We need the rear end shield of a stepper motor, 10,000 a year. Datum: its joint with the housing, z positive to the rear, angles about the shaft.

- Housing register 102.5 H7, 3.5 deep; body 111 mm square, corners recessed R10.
- Bearing 47 x 14 from z = 0, free to slide. Behind it sit a wave spring, 2.2 mm high at 100 N, and a 0.5 mm shim. Side load is 79 N.
- Four M6 tie screws on a 112 mm circle from 30°, tips at z = 18.5, to be held here.
- On the back: a round cover, 86 mm, with an 86.8 mm gasket and four M4 screws on a 69 mm circle from 45°, reaching 7 mm in.
- An M4 earth screw at radius 34.5, 90°, reaching 8 mm in.
- A grommet for an 8 mm hole in a 3 mm wall, at radius 33.75, 270°.
- Wires reach z = 6.5 between 62 and 90 mm diameter, and leave through the grommet.
- Labels 19 mm wide go on two sides.

Most of this piece is wall, ribs and bosses, so it is die cast in A380 with 3 mm walls, then turned in one chucking. That keeps bearing bore and spigot true to each other.

The bearing bore is 47 H7 and 16.7 mm deep: 14 for the bearing, 2.2 for the spring and 0.5 for the shim. The total depth of 20 mm leaves 3.3 mm behind the shim. It also gives the labels 19.2 mm of straight side below the blended back edge.

The tie-screw holes are plain for 6 mm and then tapped M6, so each screw has about 12 mm of thread, twice its diameter.

Inside, ribs run from the hub to the wall through the M4 bosses. The bosses stand 6.5 mm in from the floor, which gives 9.5 mm of thread and stays clear of the wires. On the back, a rim 2 mm high and 87 mm inside locates cover and gasket. The earth screw has a raised pad of its own.

The part in build123d (millimetres):

```python
"""Rear shield."""

import math
from build123d import *

FRAME = 111
PILOT_H = 3.5
FLAT_W, EDGE_R, RECESS_R = 74, 4, 10
FRONT_L, HOUSING_L, REAR_L = 23.5, 88, 20
TIE_PCD, TIE_ANGLE = 112, 30
TIE_D = 6
TIE_HOLE_D = 6.6
LEAD_IN = 0.5
BLEND_R = 0.8  # on the cast back edge
DRAFT_OUT, DRAFT_IN, DRAFT_POCKET = 1, 2, 3
STOCK = 0.5  # on the machined faces of the castings
CAST_WALL, CAST_R, FLOOR_R = 3, 1, 0.7
SIDE_BAY_W, CORNER_BAY_W, CORNER_BAY_L, BAY_R = 42, 13, 108, 1.8
POCKET_OD = 80
HUB_D = 53
SHOULDER_T = 2
REGISTER_D, SPIGOT_H, SPIGOT_WALL = 102.5, 3, 2  # centres each shield in the housing
REGISTER_PLAY = 0.03  # off a spigot's diameter
LOBE_CORE_D, LOBE_CORE_PCD, LOBE_CORE_ANGLE = 8.5, 113, 58
REAR_RIB_H, BOSS_D = 6.5, 9
TIE_LEAD = 6  # plain hole before the thread
SPRING_SEAT_D, SPRING_RELIEF = 38, 0.8
RIM_D, RIM_W, RIM_H = 87, 2.5, 2  # locates the cover
EARTH_ANGLE, EARTH_PAD_H = 90, 1
GROMMET_ANGLE, GROMMET_PCD = 270, 67.5
COVER_SCREWS, COVER_PCD, COVER_ANGLE = 4, 69, 45
SCREW_D = 4
SHEET_T, STATOR_SHEETS = 0.5, 136
SPACER_L = 9
STACK_PLAY = 2  # between rear spacer and bearing: takes up the scatter of the stack's length
BEARING_OD = 47
BEARING_W = 14
SEAL_W, SEAL_SUNK = 7, 4  # DIN 3760, 20 x 47 x 7
WAVE_H = 2.2
SHIM_T = 0.5
GROMMET_HOLE = 8
Z_HOUSING = FRONT_L
Z_REAR = Z_HOUSING + HOUSING_L
Z_SEAL = SEAL_SUNK - PILOT_H
Z_TRACK_END = Z_SEAL + SEAL_W
Z_FRONT_BEARING = Z_TRACK_END + SHOULDER_T
Z_CORE = Z_FRONT_BEARING + BEARING_W + SPACER_L
CORE_L = STATOR_SHEETS * SHEET_T
Z_CORE_END = Z_CORE + CORE_L
Z_REAR_BEARING = Z_CORE_END + SPACER_L + STACK_PLAY
Z_SHAFT_END = Z_REAR_BEARING + BEARING_W
REAR_SEAT_H = Z_SHAFT_END + WAVE_H + SHIM_T - Z_REAR
UP = (Align.CENTER, Align.CENTER, Align.MIN)
OUTWARD = (Align.MIN, Align.CENTER)


def tan(degrees):
    return math.tan(math.radians(degrees))


def polar(radius, degrees):
    return radius * math.cos(math.radians(degrees)), radius * math.sin(math.radians(degrees))


def circle_of(pcd, count, first):
    return [polar(pcd / 2, first + k * 360 / count) for k in range(count)]


TIE_HOLES = circle_of(TIE_PCD, 4, TIE_ANGLE)
LOBE_CORES = circle_of(LOBE_CORE_PCD, 4, LOBE_CORE_ANGLE)
COVER_HOLES = circle_of(COVER_PCD, COVER_SCREWS, COVER_ANGLE)
EARTH_HOLE = polar(COVER_PCD / 2, EARTH_ANGLE)
GROMMET_AT = polar(GROMMET_PCD / 2, GROMMET_ANGLE)


def section(*points, radius=0, rounded=()):
    """Half a section of a round shape, as (r, z); the corners listed in rounded get the radius."""
    with BuildSketch(Plane.XZ) as half:
        with BuildLine():
            Polyline(*points, close=True)
        make_face()
        if rounded:
            fillet([half.vertices().sort_by_distance(points[k])[0] for k in rounded], radius)
    return half.sketch


def body_outline():
    """The square body, with its corners recessed for the mounting bolts."""
    with BuildSketch() as outline:
        Rectangle(FRAME, FLAT_W)
        Rectangle(FLAT_W, FRAME)
        fillet(outline.vertices().sort_by_distance((0, 0))[:4], RECESS_R)
        fillet(outline.vertices().sort_by_distance((0, 0))[-8:], EDGE_R)
    return outline.sketch


def winding_room():
    """The room inside a shield. Its bays keep the wall even, and leave eight arcs of the spigot."""
    with BuildSketch() as room:
        Circle(REGISTER_D / 2 - SPIGOT_WALL)
        with PolarLocations(0, 2, angular_range=180):
            Rectangle(FRAME - 2 * CAST_WALL, SIDE_BAY_W)
            Rectangle(CORNER_BAY_L, CORNER_BAY_W, rotation=45)
        fillet(room.vertices(), BAY_R)
    return room.sketch


def edges_at(part, z):
    return part.edges().filter_by_position(Axis.Z, z - 0.01, z + 0.01)


def rear_casting():
    """The rear shield as it leaves the die."""
    floor, rim, wall = REAR_L - CAST_WALL, -SPIGOT_H - STOCK, CORNER_BAY_L / 2
    bore, seat, relief = BEARING_OD / 2 - STOCK, REAR_SEAT_H - STOCK, REAR_SEAT_H + SPRING_RELIEF
    with BuildPart() as casting:
        extrude(Plane.XY.offset(-STOCK) * body_outline(), amount=REAR_L + STOCK, taper=DRAFT_OUT)
        fillet(edges_at(casting, REAR_L), BLEND_R)
        with BuildSketch(Plane.XY.offset(-STOCK)):
            Circle(REGISTER_D / 2 + STOCK)
        extrude(amount=-SPIGOT_H, taper=DRAFT_POCKET)
        extrude(Plane.XY.offset(rim) * winding_room(), amount=floor - rim, taper=DRAFT_IN, mode=Mode.SUBTRACT)
        with Locations((0, 0, -STOCK)):
            Cone(HUB_D / 2, HUB_D / 2 + floor * tan(DRAFT_IN), floor + STOCK, align=UP)
        revolve(section(
            (0, -STOCK), (bore + STOCK / 2, -STOCK), (bore - STOCK / 2, seat), (SPRING_SEAT_D / 2, seat), (SPRING_SEAT_D / 2 - 2 * CAST_R, relief), (0, relief),
            radius=FLOOR_R, rounded=(2, 4)), Axis.Z, mode=Mode.SUBTRACT)

        with BuildSketch(Plane.XY.offset(floor)) as ribs:
            with Locations(*[Rot(Z=math.degrees(math.atan2(y, x))) for x, y in (*COVER_HOLES, EARTH_HOLE)]):
                with Locations((HUB_D / 2 - 1, 0)):
                    Rectangle(wall + 1 - HUB_D / 2, CAST_WALL, align=OUTWARD)
                with Locations((COVER_PCD / 2, 0)):
                    Circle(BOSS_D / 2 + REAR_RIB_H * tan(DRAFT_POCKET))
            fillet([v for v in ribs.vertices() if abs(math.hypot(v.X, v.Y) - COVER_PCD / 2) < BOSS_D / 2 + 0.2], CAST_R)
        extrude(amount=-REAR_RIB_H, taper=DRAFT_POCKET)
        fillet(edges_at(casting, floor), FLOOR_R)

        lean = RIM_H * tan(2 * DRAFT_POCKET)
        revolve(section((RIM_D / 2, REAR_L), (RIM_D / 2 + RIM_W, REAR_L), (RIM_D / 2 + RIM_W - lean, REAR_L + RIM_H), (RIM_D / 2 + lean, REAR_L + RIM_H),
                        radius=CAST_R / 2, rounded=(2, 3)), Axis.Z)
        with BuildSketch(Plane.XY.offset(REAR_L)):
            with Locations(EARTH_HOLE):
                Circle(BOSS_D / 2)
        extrude(amount=EARTH_PAD_H, taper=DRAFT_POCKET)

        with BuildSketch(Plane.XY.offset(-STOCK)):
            with Locations(*LOBE_CORES):
                Circle(LOBE_CORE_D / 2)
        extrude(amount=floor + STOCK, taper=DRAFT_IN, mode=Mode.SUBTRACT)
        with BuildSketch(Plane.XY.offset(-STOCK)):
            with Locations(*TIE_HOLES):
                Circle(TIE_D / 2 - STOCK - 0.1)
        extrude(amount=REAR_L + STOCK, taper=DRAFT_IN, mode=Mode.SUBTRACT)
        with BuildSketch(Plane.XY.offset(floor)):
            with Locations(GROMMET_AT):
                Circle(GROMMET_HOLE / 2 + CAST_WALL * tan(DRAFT_POCKET))
        extrude(amount=CAST_WALL, taper=DRAFT_POCKET, mode=Mode.SUBTRACT)
    return casting.part


spigot, bore, far = (REGISTER_D - REGISTER_PLAY) / 2, BEARING_OD / 2, 2 * REAR_L
with BuildPart() as shield:
    add(rear_casting())
    turning = section(
        (0, REAR_SEAT_H), (bore, REAR_SEAT_H), (bore, LEAD_IN), (bore + LEAD_IN, 0), (POCKET_OD / 2, 0), (POCKET_OD / 2, -SPIGOT_H),
        (spigot - LEAD_IN, -SPIGOT_H), (spigot, LEAD_IN - SPIGOT_H), (spigot, 0), (FRAME, 0), (FRAME, far), (0, far))
    revolve(turning, Axis.Z, mode=Mode.INTERSECT)
    with Locations(*TIE_HOLES):
        Cylinder(TIE_D / 2, far, align=UP, mode=Mode.SUBTRACT)
        Cylinder(TIE_HOLE_D / 2, TIE_LEAD, align=UP, mode=Mode.SUBTRACT)
    with Locations(*COVER_HOLES, EARTH_HOLE):
        Cylinder(SCREW_D / 2, far, align=UP, mode=Mode.SUBTRACT)

result = shield.part
```
